Each battery box of a robot car needs two of these contacts, 6,000 a year, one for plus and one for minus. The contact stands upright against a 1.8 mm bulkhead, in a groove 15.2 long, 0.6 wide and 3 deep that must hold it without glue; measured from its foot, the cell's axis is at 9.3 mm, the bulkhead's top at 15.3 and the box's roof at 19.1. Plastic sills stand 1 mm proud of its front face, yet cells with flat ends have to touch. On the minus side a spring with a 14 mm foot is soldered to the front. Behind the bulkhead, where 9 mm is free, a wire or a 0.8 mm fuse leg is soldered on. It carries up to 3 A in use and 4.7 A when the motors are blocked.

One shape for both poles saves a second tool. It is stamped from 0.5 mm brass C260, which conducts and solders well, then tumbled and nickel plated.

An embossed pip 1.2 mm high stands on the cell's axis. It clears the sills by 0.2 mm, so a flat cell end touches, and its 5.4 mm base fits inside the spring's foot. The plate is 15 mm wide and 16.3 high, which backs the spring right to its upper edge at 9.3 + 7 mm.

Barbs of 0.3 mm on both edges make the foot 15.6 mm wide in a 15.2 groove. They slope on the way in and bite on the way out.

A tag 3.4 mm wide bends back over the bulkhead, 2.3 mm above it and 1 mm below the roof. Its 1 mm hole takes the fuse leg. Beside the hole 1.2 mm² of brass remains, so 4.7 A gives 3.9 A/mm².

The part in build123d (millimetres):

```python
"""Terminal. Serves both poles. It is drawn lying flat: its foot on y = 0, its height along +y, its front toward +z. Its tag is bent back, over the bulkhead."""

from build123d import *

CELL_D = 18.6
BARB_H, BARB_TOP = 0.3, 2.2  # on the contacts' edges
CONTACT_T, CONTACT_H, CONTACT_R, TERMINAL_W, CONTACT_PIP_D, CONTACT_PIP_H = 0.5, 16.3, 2, 15, 3, 1.2
TERMINAL_TAG_X, TERMINAL_TAG_H, TERMINAL_TAG_W, TERMINAL_TAG_L, TERMINAL_HOLE = 1.5, 17.6, 3.4, 8, 1
TERMINAL_EYE = TERMINAL_TAG_W / 2 - TERMINAL_TAG_L
UP = (Align.CENTER, Align.CENTER, Align.MIN)


def barbed_edge(width):
    """The right edge of a contact from its foot up: the barb bites into the end of its groove."""
    return [(width / 2, 0), (width / 2, BARB_TOP - 1.5), (width / 2 + BARB_H, BARB_TOP), (width / 2, BARB_TOP + 0.1)]


def contact_plate(width, pips):
    """Lies flat, its lower edge on y = 0. Embossed pips stand on the cells' axes, proud of the sills, and reach a flat top."""
    r, h = CONTACT_PIP_D / 2, CONTACT_PIP_H
    with BuildPart() as contact:
        with BuildSketch() as plate:
            right = barbed_edge(width) + [(width / 2, CONTACT_H)]
            Polygon(*right, *[(-x, y) for x, y in right[::-1]], align=None)
            fillet(plate.vertices().group_by(Axis.Y)[-1], CONTACT_R)
        extrude(amount=CONTACT_T)
        for z, mode in ((CONTACT_T, Mode.ADD), (0, Mode.SUBTRACT)):
            with Locations(*[(x, CELL_D / 2, z) for x in pips]):
                Cone(r + h, r, h, align=UP, mode=mode)
    return contact.part


with BuildPart() as terminal:
    add(contact_plate(TERMINAL_W, [0]))
    with BuildSketch(Plane.YZ.offset(-TERMINAL_TAG_X)):
        with Locations((0, -TERMINAL_TAG_L)):
            RectangleRounded(2 * (TERMINAL_TAG_H + CONTACT_T), 2 * (TERMINAL_TAG_L + CONTACT_T), 2 * CONTACT_T)
            RectangleRounded(2 * TERMINAL_TAG_H, 2 * TERMINAL_TAG_L, CONTACT_T, mode=Mode.SUBTRACT)
        with Locations((CONTACT_H, -TERMINAL_TAG_L)):
            Rectangle(CELL_D, CELL_D, align=(Align.MIN, Align.MIN), mode=Mode.INTERSECT)
    extrude(amount=TERMINAL_TAG_W / 2, both=True)
    with Locations(Location((-TERMINAL_TAG_X, TERMINAL_TAG_H, TERMINAL_EYE), (90, 0, 0))):
        Cylinder(TERMINAL_HOLE / 2, 4 * CONTACT_T, mode=Mode.SUBTRACT)

result = terminal.part
```
